Four of these links stand between the lifting arms of a robot and the plate that they raise. We build 1,200 links a year.

Each link joins two parallel pins of 16 mm, 82 apart. The robot's links all turn on the same plain bush, 16 x 18 x 15, pressed into the link. Both ends sit in forks with a gap of 17.5. In the upper fork the roof is 17.6 from the pin's axis. While the arms swing, the link leans up to 4 degrees.

With the load off centre and the robot braking, one link is pressed with up to 3.5 kN. The opposite one may be pulled with 1 kN. The four must match in length, or the plate rocks.

Length is what matters here, so both bush seats are reamed to 18 in one jig, 82 apart. The outline needs no accuracy and is laser-cut from 15.9 mm S355.

That thickness holds the whole 15 mm bush and leaves 1.6 of play in the fork, enough for the plate's tolerance and the zinc. The ends have a radius of 16, which clears the fork's roof by 1.6 and leaves 7 mm of metal round the bush.

Strength is no issue. The waist of 22 x 15.9 sees 10 MPa at 3.5 kN, and the bush 15 MPa on its projected area. I could make the waist narrower, but it would save only grams. Radii of 20 lead from the waist into the ends.

The model, in CadQuery:

```python
"""Upper link."""

import math
import cadquery as cq

BAR = 15.88
LINK = 82
EYE_R = 16
LINK_BUSH_D = 18

waist = 22
thickness = BAR
neck = math.sqrt(EYE_R**2 - (waist / 2) ** 2)  # where the waist meets the eye

outline = (
    cq.Workplane("XY")
    .moveTo(neck, waist / 2)
    .lineTo(LINK - neck, waist / 2)
    .threePointArc((LINK + EYE_R, 0), (LINK - neck, -waist / 2))
    .lineTo(neck, -waist / 2)
    .threePointArc((-EYE_R, 0), (neck, waist / 2))
    .close()
)

result = (
    outline.extrude(thickness)
    .edges("|Z")
    .fillet(20)
    .faces(">Z")
    .workplane(origin=(0, 0, 0))
    .pushPoints([(0, 0), (LINK, 0)])
    .cskHole(LINK_BUSH_D, LINK_BUSH_D + 1, 90)
)
```
